We are building an upright tube that holds a stack of 60 badges, each 23 mm wide and 9 mm thick. This part is its front wall, with the front portions of both sides.

Datum: the table's deck, z = 0. The tube's bore is 25 mm wide, and its outside must not exceed 27 mm, because foot and cap slip over it. The foot's ledge is at z = 17.7; the lowest badge lies from z = 12 to 21 and should already touch this wall. The lid slides across at z = 581.5, and the cap is open at the front.

Separate side members lie against the flanks. Each has tabs 1 mm thick, 10 mm high and 0.8 mm long, at z = 40, 170, 300, 430 and 560, centred 16.5 mm behind the tube's front face. The tabs fix the bore's length for joining.

Badges are loaded by hand at the top. A 50 N sideways push there bends the tube with 28 N m. 30 a year.

Badges slide along this wall for years, so I want a thin, hard, smooth surface. A U folded from 1 mm stainless sheet gives that, and it can be welded to the side members. It is 27 mm wide outside with 20 mm legs, and runs from z = 18 to 581.5, so it overlaps the lowest badge by 3 mm.

Each leg has five slots of 1.2 x 10.2 mm. With 0.2 mm of play they take the tabs and set the bore's length before welding.

At the mouth, fingers and badges would meet a raw edge. The front wall's top is therefore rolled outward over 21 mm of width, with a 1.5 mm inside radius, and finishes level with the lid's path.

Two such channels alone, without help from the side members, have a section modulus near 1,200 mm³. The 28 N m push then gives about 23 MPa. Laser cutting makes outline and slots in one pass.

CAD program (CadQuery, mm):

```python
"""Front channel. Reaches down into the foot, so that the lowest badge already lies against steel. Its top edge is rolled outward."""

import cadquery as cq

BORE_W, BORE_L, SHEET_T, END_LEG = 25, 72, 1, 20
RIB_L = 42
TUBE_Z = (18, 581.5)
TENON_Z = range(40, 561, 130)
TENON_H = 10
MORTISE_PLAY = 0.2
CURL_W, CURL_R, CURL_LEG = 21, 1.5, 1.5  # the rolled edge at the tube's mouth


def span(x, y, z):
    """A block between two values of x, y and z."""
    size = [abs(b - a) for a, b in (x, y, z)]
    return cq.Workplane("XY").box(*size).translate((sum(x) / 2, sum(y) / 2, sum(z) / 2))


def across(width):
    return -width / 2, width / 2


def channel(width, height, t, r, z):
    """A bent U: outside width and height, standing on y = 0."""
    outside = span(across(width), (0, height), z).edges("|Z and <Y").fillet(r + t)
    inside = span(across(width - 2 * t), (t, height), z).edges("|Z and <Y").fillet(r)
    return outside.cut(inside)


TUBE_W, TUBE_OUT = BORE_W + 2 * SHEET_T, BORE_L / 2 + SHEET_T
MORTISE_AT = TUBE_OUT - RIB_L / 2 + SHEET_T / 2  # from the outside of an end channel's web
CURL_Z = TUBE_Z[1] - CURL_R - SHEET_T


def end_channel(under):
    """A U with slots in its legs for the side channels' tabs; the outside of its web is y = 0."""
    slots = (
        cq.Workplane("YZ")
        .pushPoints([(MORTISE_AT, z) for z in TENON_Z])
        .rect(SHEET_T + MORTISE_PLAY, TENON_H + MORTISE_PLAY)
        .extrude(TUBE_W / 2, both=True)
    )
    return channel(TUBE_W, END_LEG, SHEET_T, SHEET_T, (under, TUBE_Z[1])).cut(slots)


curl = (
    cq.Workplane("YZ")
    .moveTo(0, CURL_Z - SHEET_T)
    .lineTo(SHEET_T, CURL_Z - SHEET_T)
    .lineTo(SHEET_T, CURL_Z)
    .threePointArc((-CURL_R, TUBE_Z[1]), (-2 * CURL_R - SHEET_T, CURL_Z))
    .lineTo(-2 * CURL_R - SHEET_T, CURL_Z - CURL_LEG)
    .lineTo(-2 * CURL_R, CURL_Z - CURL_LEG)
    .lineTo(-2 * CURL_R, CURL_Z)
    .threePointArc((-CURL_R, CURL_Z + CURL_R), (0, CURL_Z))
    .close()
    .extrude(CURL_W / 2, both=True)
)

result = (
    end_channel(TUBE_Z[0])
    .cut(span(across(CURL_W + 2 * SHEET_T), (0, SHEET_T), (CURL_Z - SHEET_T, TUBE_Z[1])))
    .union(curl)
)
```
